Four busbars lie side by side in a trunking section that may be hung upright, and something must keep them from creeping lengthwise as they warm, cool and carry their own 58 N. An M6 bolt crosses under the stack between two aluminium webs that must stand 26 mm apart, and it pulls them together with 2.9 kN. Each bar has a film-lined hollow of 9.5 mm radius in its lower edge, whose deepest point lies 8.5 mm from the bolt's axis; the film's edge beside it lies 6.5 mm from the axis. The part fits round this bolt, insulates it from the bars at 75 °C and briefly near 210 °C, and is made 4,000 times a year.

A round bush on the bolt can key all four bars at once and needs no turning into place. Its diameter of 17 mm just touches the bottom of each hollow and reaches 2 mm past the film's edge. The hollow's slightly larger radius leaves about 0.35 mm of play lengthwise at its mouth, each way.

The bore is 6.2 mm, close on the M6 bolt, because any slack there would add to the bars' play. The bush is also a stop for the webs, so it is faced to 26 mm. Its ring of 197 mm² carries the bolt's 2.9 kN at about 15 MPa.

Ground glass-epoxy rod comes at the finished diameter, which leaves sawing, facing and drilling. It insulates and keeps its shape beside a hot bar.

The model, in build123d:

```python
"""Anchor bush."""

from build123d import *

BAR_T = 5
WRAP_T = 0.5  # four layers of PTFE film, which outlasts 30 kA for 1 s from full load
STACK_PITCH = BAR_T + 2 * WRAP_T
STACK_W = 4 * STACK_PITCH
LINER_GAP = 1
WEB_Y = STACK_W / 2 + LINER_GAP
PAD_W = 2 * WEB_Y  # the gap between the webs, which close on the bush; it keeps the bolt's force off the film
ANCHOR_D = 17
ANCHOR_BORE = 6.2
bore = ANCHOR_BORE
outside = ANCHOR_D
length = PAD_W

with BuildPart() as part:
    with BuildSketch():
        Circle(outside / 2)
        Circle(bore / 2, mode=Mode.SUBTRACT)
    extrude(amount=length)

result = part.part
```
